The stump of a thigh sits in this piece, which carries a wearer of 1,230 N and stays on by suction; each of the 4,000 a year is different and follows a plaster cast of the limb. Heights count from the knee axis: the cast ends at 67 mm, the sitting bone bears at about 270 mm on the inner back, and the hip is held to above 320 mm. A metal anchor with a collar 45 mm across, whose lug reaches 27.5 mm from its centre, is lowered from inside until the collar lies under the floor, moved 9 mm back onto the knee's upright axis, and held by its three prongs, which stay inside the socket, buried in resin that also seals the floor; the collar itself stays free of resin, so that its screw can clamp it; an air valve with a 25.8 mm spigot sits 23 mm inward, 69 mm forward and 94 mm up, facing forward and 24° down.

No two are alike, so the tool has to be the cast itself. A hot PETG sheet is drawn over it and gives a wall of about 4 mm, thinner where it stretches, whose strength a load test must confirm. A flat on the cast forms a flat seat for the valve, and a 26 mm hole is cut there in a jig.

The floor gets a routed opening of 52 × 53 mm with 15 mm corners. It lies off centre, toward the front: collar and lug pass there, and once moved back the collar sits partly under the rim.

The brim must not cut into skin, so it rolls outward with radii of 14 to 20 mm. It is widest under the sitting bone, where it turns through 80° to make a seat. The flare starts at about 250 mm at groin and front and rises to 322 mm at the hip. The cut edges are polished.

The model, in FreeCAD:

```python
"""Socket."""

import math
import FreeCAD as App
import Part
from FreeCAD import Vector


def polar(radius, angle):
    return radius * math.cos(math.radians(angle)), radius * math.sin(math.radians(angle))


HEAD_TOP = 30
CONNECTOR_BODY = 21
ANCHOR_Z = HEAD_TOP + CONNECTOR_BODY + 1
COLLAR_D = 45
SOCKET_ROWS = [(67, -16, 20, -26, 9, 2.2), (70, -29, 43, -44, 17, 2.3), (76, -38, 54, -55, 19, 2.1), (86, -45, 63, -64, 21, 2.1), (101, -51, 70, -71, 29, 2.1), (130, -58, 76, -75, 47, 2.2),
               (170, -62, 79, -78, 64, 2.2), (210, -66, 82, -81, 73, 2.2),
               (250, -72, 85, -84, 78, 2.3), (290, -78, 88, -87, 81, 2.4), (345, -82, 92, -91, 85, 2.4)]  # the brim's middle lies 3 ahead of the knee axis
SOCKET_WALL = 4
BRIM = [(256, 14, 70), (250, 20, 80), (256, 18, 75), (297, 15, 65), (322, 15, 62), (297, 15, 65), (257, 15, 68), (253, 15, 68)]
BRIM_FROM, BRIM_SPARE, MODEL_TOP, MODEL_DRAFT, MODEL_RINGS, RING_POINTS = 225, 6, 355, 5, 44, 32
FLOOR_OPENING = [(-27, -39), (25, -39), (25, 14), (-27, 14)]
FLOOR_OPENING_R = 15
VALVE_AT = (23, -69, 94)
VALVE_WAY = (0.15, -1, -0.45)
PAD_DEPTH = 9.5
VALVE_HOLE_D = 26


def along(point, way):
    """A place at a point, with z along a way."""
    return App.Placement(Vector(*point), App.Rotation(Vector(0, 0, 1), Vector(*way)))


def even(rows, count):
    """Rows at even steps, on curves that pass through the given ones and never overshoot them."""
    steps = [math.hypot(b[0] - a[0], max(abs(v - u) for u, v in zip(a[1:5], b[1:5]))) for a, b in zip(rows, rows[1:])]
    rates = [[(v - u) / h for u, v in zip(a, b)] for a, b, h in zip(rows, rows[1:], steps)]
    slopes = [rates[0], *([2 * p * q / (p + q) if p * q > 0 else 0 for p, q in zip(a, b)] for a, b in zip(rates, rates[1:])), rates[-1]]
    out = []
    for i in range(count):
        s, k = i * sum(steps) / (count - 1), 0
        while k < len(steps) - 1 and s > steps[k]:
            s, k = s - steps[k], k + 1
        t, h = s / steps[k], steps[k]
        out.append([(1 + 2 * t) * (1 - t) ** 2 * a + t * (1 - t) ** 2 * h * p + t * t * (3 - 2 * t) * b + t * t * (t - 1) * h * q for a, b, p, q in zip(rows[k], rows[k + 1], slopes[k], slopes[k + 1])])
    return out


def closed_curve(points):
    curve = Part.BSplineCurve()
    curve.interpolate(Points=list(points), PeriodicFlag=True, Parameters=[float(i) for i in range(len(points) + 1)])
    return Part.Wire([curve.toShape()])


def positions(points, parts):
    """Places at parts of the length of a smooth curve through points."""
    curve = Part.BSplineCurve()
    curve.interpolate(list(points))
    length = curve.length()
    return [curve.value(curve.parameterAtDistance(length * part, curve.FirstParameter)) for part in parts]


def stood_off(rings, lift):
    """Rings of points on a skin, moved out along its normals."""
    moved = []
    for i, ring in enumerate(rings):
        below, above = rings[max(i - 1, 0)], rings[min(i + 1, len(rings) - 1)]
        moved.append([point + (ring[(k + 1) % len(ring)] - ring[k - 1]).cross(above[k] - below[k]).normalize() * lift for k, point in enumerate(ring)])
    return moved


def capped(rings, top):
    """A smooth solid through rings, of which the first is flat; it runs on straight to a flat top."""
    curves, top = [closed_curve(ring) for ring in rings], closed_curve(top)
    skin = Part.makeCompound([Part.Face(curves[0]), *Part.makeLoft(curves, False, False, False, 8).Faces, *Part.makeLoft([curves[-1], top], False, True).Faces, Part.Face(top)])
    skin.sewShape()
    return Part.Solid(skin.Shells[0])


VALVE_PLACE = along(VALVE_AT, VALVE_WAY)


def row_point(row, k):
    """The k-th of the points that go round a row of the socket."""
    z, x0, x1, y0, y1, fullness = row
    u, v = polar(1, 360 * k / RING_POINTS)
    reach = (abs(u) ** fullness + abs(v) ** fullness) ** (-1 / fullness)
    return Vector((x0 + x1 + (x1 - x0) * u * reach) / 2, (y0 + y1 + (y1 - y0) * v * reach) / 2, z)


def brim_row(k):
    """The brim's sizes at the k-th point, on a smooth closed curve through its rows."""
    i, t = divmod(k * len(BRIM) / RING_POINTS, 1)
    near = [BRIM[(int(i) + j) % len(BRIM)] for j in (-1, 0, 1, 2)]
    return [b + t * (c - a + t * (2 * a - 5 * b + 4 * c - d + t * (3 * (b - c) + d - a))) / 2 for a, b, c, d in zip(*near)]


def brim_section(k, rows):
    """Points up the model and round its flare; the last but one lies on the trim line."""
    start, radius, turn = brim_row(k)
    out, up = Vector(*polar(1, 360 * k / RING_POINTS), 0), Vector(0, 0, 1)

    def inside(z):
        i = next(i for i, row in enumerate(rows) if row[0] > z)
        low, high = row_point(rows[i - 1], k), row_point(rows[i], k)
        return low + (high - low) * ((z - low.z) / (high.z - low.z))

    def slanted(angle):
        return out * polar(1, angle)[0] - up * polar(1, angle)[1]

    lean = math.degrees(up.getAngle(inside(start) - inside(start - 1)))
    centre = inside(start) + slanted(lean) * radius
    flare = [centre - slanted(lean + (turn - lean) * part) * radius for part in (0, 1 / 3, 2 / 3, 1)]
    return [*(inside(BRIM_FROM + (start - BRIM_FROM) * part) for part in (0.1, 0.35, 0.58, 0.77, 0.91)), *flare, flare[-1] + slanted(turn - 90) * BRIM_SPARE]


def model_rings():
    """Rings of points on the plaster model, from its end to beyond the brim."""
    rows = even(SOCKET_ROWS, 120)
    low = [[row_point(row, k) for k in range(RING_POINTS)] for row in even(SOCKET_ROWS, 36) if row[0] < BRIM_FROM - 3]
    return low + [list(ring) for ring in zip(*(brim_section(k, rows) for k in range(RING_POINTS)))]


def limb_model(lift=0):
    """The plaster model with the flat for the valve, or the solid that stands off it by lift."""
    parts = [t - 0.1 * math.sin(2 * math.pi * t) for t in (i / MODEL_RINGS for i in range(MODEL_RINGS + 1))]  # closer at the floor and the brim
    rings = list(zip(*(positions(line, parts) for line in zip(*model_rings()))))
    lifted = [[point - Vector(0, 0, lift) for point in rings[0]], *stood_off(rings, lift)[1:]]
    spread = math.tan(math.radians(MODEL_DRAFT))
    model = capped(lifted, [point + Vector(*polar(spread, 360 * k / RING_POINTS), 1) * (MODEL_TOP - lift - point.z) for k, point in enumerate(lifted[-1])])
    beyond_flat = Part.makeBox(400, 400, 200, Vector(-200, -200, lift - SOCKET_WALL))
    beyond_flat.Placement = VALVE_PLACE
    return model.cut(beyond_flat)


def brim_plan():
    points = [Vector(point.x, point.y, 0) for point in model_rings()[-2]]
    return Part.Face(closed_curve(points[RING_POINTS // 2:] + points[:RING_POINTS // 2]))


def floor_opening():
    corners = [Vector(x, y, ANCHOR_Z) for x, y in FLOOR_OPENING]
    opening = Part.Face(Part.makePolygon(corners + corners[:1])).extrude(Vector(0, 0, COLLAR_D))
    upright = [e for e in opening.Edges if e.BoundBox.ZLength > COLLAR_D / 2]
    return opening.makeFillet(FLOOR_OPENING_R, upright)


def make_socket():
    socket = limb_model(SOCKET_WALL)
    socket = socket.common(brim_plan().extrude(Vector(0, 0, MODEL_TOP)))
    socket = socket.cut(limb_model())
    socket = socket.cut(floor_opening())
    valve_hole = Part.makeCylinder(VALVE_HOLE_D / 2, 2 * PAD_DEPTH, Vector(0, 0, -PAD_DEPTH))
    valve_hole.Placement = VALVE_PLACE
    return socket.cut(valve_hole)


result = make_socket()
Part.show(result)
```
